- Keeps a robot's cables off the bore of a hollow reducer, which spins at up to about 3,800 rpm round them.
- Datum: the mounting face on the forearm's flange; z points back into the reducer.
- Flange: a 19 mm hole, M3 threads at (±13.5, 0), and a ring of M4 screw heads that begins 19.5 mm from the axis.
- The spinning bore is 21 mm and ends at z = 68.5. Six M3 screw heads spin with it on that end; they reach z = 71.5 and begin 11 mm from the axis.
- Behind the reducer the cables are tied on the axis, at z = 150.
- Cables: two of 3.0 mm, two of 2.4, one of 3.4 and an earth wire of about 2.3. They are threaded through at assembly and twist up to 200° each way.
- The sleeve turns with the forearm and carries no load.
- 20 a year.

Cables that twist by 200° will rub on whatever surrounds them, so the liner should be smooth, slippery and an insulator. Acetal turns well and is all three.

The tube is 18.8 mm outside, which slips into the flange's 19 mm hole and leaves 1.1 mm all round to the spinning bore. With a 15 mm bore the wall is 1.9 mm. The cables fill about a fifth of that bore, so they can twist freely.

It is 70 mm long and so ends 1.5 mm past the spinning bore. The screw heads there reach 1.5 mm further still, but they begin 3 mm outside the sleeve's mouth, and the cables run from it to a tie on the axis, so they pass inside the heads. The bore opens at both ends, to 18 mm at the collar and 16 mm at the tip, so no sharp edge meets a cable.

A collar 35 mm across and 2 mm thick takes two M3 screws and stays inside the ring of M4 heads.

CAD program (CadQuery, mm):

```python
"""J4 sleeve. The collar lies on the brief's datum, but z points the other way here: the tube runs into the reducer toward -z."""

import cadquery as cq

CLEAR = {2.5: 2.9, 3: 3.4, 4: 4.5, 5: 5.5, 6: 6.6, 8: 9, 10: 11, 12: 13.5}


def sleeve(d, bore, length, flange, holes, flare=0.5):
    """It lines the turning bore of a hollow reducer; its collar lies on z = 0."""
    r = d / 2 - 0.1
    return (
        cq.Workplane("XZ")
        .polyline([
            (bore / 2 + flare, -length),
            (r, -length),
            (r, 0),
            (flange / 2, 0),
            (flange / 2, 2),
            (bore / 2 + 1.5, 2),
            (bore / 2, 0.5),
            (bore / 2, flare - length),
        ])
        .close()
        .revolve(360, (0, 0), (0, 1))
        .faces(">Z")
        .workplane(origin=(0, 0, 2))
        .pushPoints(holes)
        .hole(CLEAR[3])
    )


J4_SLEEVE_HOLES = [(-13.5, 0), (13.5, 0)]
J4_SLEEVE = sleeve(19, 15, 70, 35, J4_SLEEVE_HOLES)

result = J4_SLEEVE
```
